Housing of a small three-finger air gripper. Datum: the shoulder under the bracket, on the main axis; depths run down.
- Above: a 10 mm bracket with a 12.5 mm hole, an M12 x 1.5 nut tightened to 8 N m, and an M5 air fitting reaching 6 mm in.
- Piston: 16 mm bore; O-ring centre runs from 3.8 to 8.8 deep.
- Rod rim, 16.92 mm: runs from 11.1 to 18 deep.
- Guide insert: 16.9 mm, from 25 to 42 deep, with an 18.8 x 1.5 mm bottom flange. Two lugs, 3 mm wide, and two M2.5 cap screws (33 deep) at 30° and 150°.
- Fingers at 90°, 210° and 330°: 5.5 mm wide, on 2.47 mm pins 10.8 mm out and 30 deep. Tails rise 15 mm above the pins and swing 19°.
- Magnetic switch: 4 mm cylinder, crosswise at 270°, 7 deep, jacked outward by its own screw.
- 8 bar; about 110 N per finger pin.
- 1,000 a year.

Six things attach round the axis at 60 degree steps, so I start from hexagon bar, 26 mm across flats, in 6061-T6. Each gets a flat face without milling the outside. The bar is turned from both ends, milled for windows, slots and groove, and hard anodised against wear. The bore is then polished for the seal.

The 16 mm bore ends 9.8 mm down, above the windows, which start at 10.5. Below it a 17 mm throat guides the rod's rim and lets the O-ring pass the window edges untouched at assembly.

The slots are 5.7 mm wide, 0.1 mm clear on each side of a finger. Round 10 mm windows at their tops clear the tails.

The switch groove has a 3.2 mm mouth, so its lips hold the 4 mm barrel. It leaves 1 mm of wall to the bore: 0.8 x 8 / 1 = 6.4 MPa at 8 bar. The stem is one piece with the body, so there is no joint to leak.

The model, in build123d:

```python
"""Body."""

from build123d import *

FINGER_WAYS = (90, 210, 330)        # rear, front left, front right
SCREW_WAYS = (30, 150)              # the two plain rear faces
PIVOT_R, PIVOT_Z = 10.8, -30
LEAD_IN = 0.3
SPOT_ANGLE = 118
BODY_AF, BODY_L, CORNER_D, FOOT_CHAMFER = 26, 42, 29.7, 2.5
STEM_D = 12
STEM_L = 22
STEM_NECK_D, STEM_NECK_L, STEM_ROOT = 10, 3.5, 0.5
PORT_D, PORT_PITCH, PORT_DEPTH = 5, 0.8, 9          # M5 air port
PASSAGE_D = PORT_D - PORT_PITCH
BORE_D, BORE_TOP_Z, BORE_L = 16, -2, 7.8            # polished to Ra 0.4 after anodising, like the throat
THROAT_D, THROAT_TAPER = 17, 1                      # guides the cone's rim, and lets the seal pass the windows untouched
RECESS_D, FLANGE_T = 19, 1.5
NOTCH_W, NOTCH_H, NOTCH_ROUND = 3.15, 2.8, 1.2      # for the guide's lugs
WINDOW_D, WINDOW_Z, SLOT_W = 10, -15.5, 5.7
PIN_D = 2.5
PIN_UNDER = 0.03
PIN_SPOT_D, PIN_SPOT_AT = 3, 7.8                    # spot face at the end where the pin goes in
GROOVE_D, GROOVE_MOUTH, GROOVE_DEPTH, GROOVE_Z = 4.2, 3.2, 1.9, -7      # C-slot for a 4 mm cylinder switch
SCREW_Z = -33
SCREW_HOLE_D, SCREW_SINK_D, SCREW_SINK = 2.7, 5, 2.7
GROOVE_R = BODY_AF / 2 - GROOVE_DEPTH


def radial(way, r, z):
    """The plane that looks outward at that angle, r from the axis; its y is up."""
    return Plane(Rot(0, 0, way) * Plane.YZ.offset(r).location * Pos(0, z))


def corners(sketch, *points):
    """The sketch's corners at these points."""
    return [sketch.vertices().sort_by_distance((*point, 0))[0] for point in points]


def lying_in(plane, edges):
    return [edge for edge in edges if all(plane.contains(edge @ t, 1e-4) for t in (0, 0.5, 1))]


UP = (Align.CENTER, Align.CENTER, Align.MIN)
DOWN = (Align.CENTER, Align.CENTER, Align.MAX)
STEM_CHAMFER = (STEM_D - STEM_NECK_D) / 2
STEM = [(STEM_NECK_D / 2, STEM_L), (STEM_D / 2, STEM_L - STEM_CHAMFER), (STEM_D / 2, STEM_NECK_L + STEM_CHAMFER),
        (STEM_NECK_D / 2, STEM_NECK_L), (STEM_NECK_D / 2, 0)]
CYLINDER = [(RECESS_D / 2 + LEAD_IN, -BODY_L), (RECESS_D / 2, LEAD_IN - BODY_L), (RECESS_D / 2, FLANGE_T - BODY_L),
            (THROAT_D / 2 + LEAD_IN, FLANGE_T - BODY_L), (THROAT_D / 2, FLANGE_T + LEAD_IN - BODY_L),
            (THROAT_D / 2, BORE_TOP_Z - BORE_L - THROAT_TAPER), (BORE_D / 2, BORE_TOP_Z - BORE_L), (BORE_D / 2, BORE_TOP_Z)]

with BuildPart() as body:
    with BuildSketch():
        RegularPolygon(BODY_AF / 2, 6, major_radius=False)
    extrude(amount=-BODY_L)
    chamfer(body.edges().group_by(Axis.Z)[0], FOOT_CHAMFER)
    chamfer(body.edges().group_by(Axis.Z)[-1], LEAD_IN)
    Cylinder(CORNER_D / 2, BODY_L, rotation=(0, 0, 30), align=DOWN, mode=Mode.INTERSECT)
    # Stem
    with BuildSketch(Plane.XZ) as stem:
        Polygon((0, STEM_L), *STEM, (STEM_D / 2, 0), (STEM_D / 2, BORE_TOP_Z), (0, BORE_TOP_Z), align=None)
        fillet(corners(stem, STEM[-1]), STEM_ROOT)
    revolve(axis=Axis.Z)
    # Cylinder, air passage and port
    with BuildSketch(Plane.XZ):
        Polygon((0, -BODY_L), *CYLINDER, (0, BORE_TOP_Z), align=None)
    revolve(axis=Axis.Z, mode=Mode.SUBTRACT)
    with Locations((0, 0, STEM_L)):
        Hole(PASSAGE_D / 2)
        CounterSinkHole(PORT_D / 2, PORT_D / 2 + LEAD_IN, PORT_DEPTH, 90)
    # A window and a slot for each finger
    for way in FINGER_WAYS:
        with BuildSketch(radial(way, 0, WINDOW_Z)):
            Circle(WINDOW_D / 2)
            Rectangle(SLOT_W, BODY_L, align=(Align.CENTER, Align.MAX))
        extrude(amount=BODY_AF, mode=Mode.SUBTRACT)
        chamfer(lying_in(radial(way, BODY_AF / 2, 0), body.edges(Select.NEW)), LEAD_IN)
    # Pivot holes
    for way in FINGER_WAYS:
        with Locations(Rot(0, 0, way) * Pos(PIVOT_R, -PIN_SPOT_AT, PIVOT_Z) * Rot(90, 0, 0)):
            CounterSinkHole((PIN_D - PIN_UNDER) / 2, PIN_SPOT_D / 2, BODY_AF, SPOT_ANGLE)
            Cylinder(PIN_SPOT_D / 2, PIN_SPOT_D, align=UP, mode=Mode.SUBTRACT)
    # Switch groove with chamfered lips
    with BuildSketch(Plane.YZ):
        with Locations((-GROOVE_R, GROOVE_Z)):
            Circle(GROOVE_D / 2)
            Rectangle(GROOVE_D, GROOVE_MOUTH, align=(Align.MAX, Align.CENTER))
    extrude(amount=BODY_AF, both=True, mode=Mode.SUBTRACT)
    with BuildSketch(Plane.YZ):
        with Locations((-BODY_AF / 2, GROOVE_Z)):
            RegularPolygon(GROOVE_MOUTH / 2 + LEAD_IN, 4)
    extrude(amount=BODY_AF, both=True, mode=Mode.SUBTRACT)
    # Holes for the guide's screws
    with Locations(*[radial(way, BODY_AF / 2, SCREW_Z) for way in SCREW_WAYS]):
        CounterBoreHole(SCREW_HOLE_D / 2, SCREW_SINK_D / 2, SCREW_SINK, BODY_AF / 2)
    # Notches that clock the guide
    with BuildSketch(*[radial(way, 0, -BODY_L) for way in SCREW_WAYS]):
        RectangleRounded(NOTCH_W, 2 * NOTCH_H, NOTCH_ROUND)
        RegularPolygon(NOTCH_W / 2 + LEAD_IN, 4)
    extrude(amount=BODY_AF, mode=Mode.SUBTRACT)

result = body.part
```
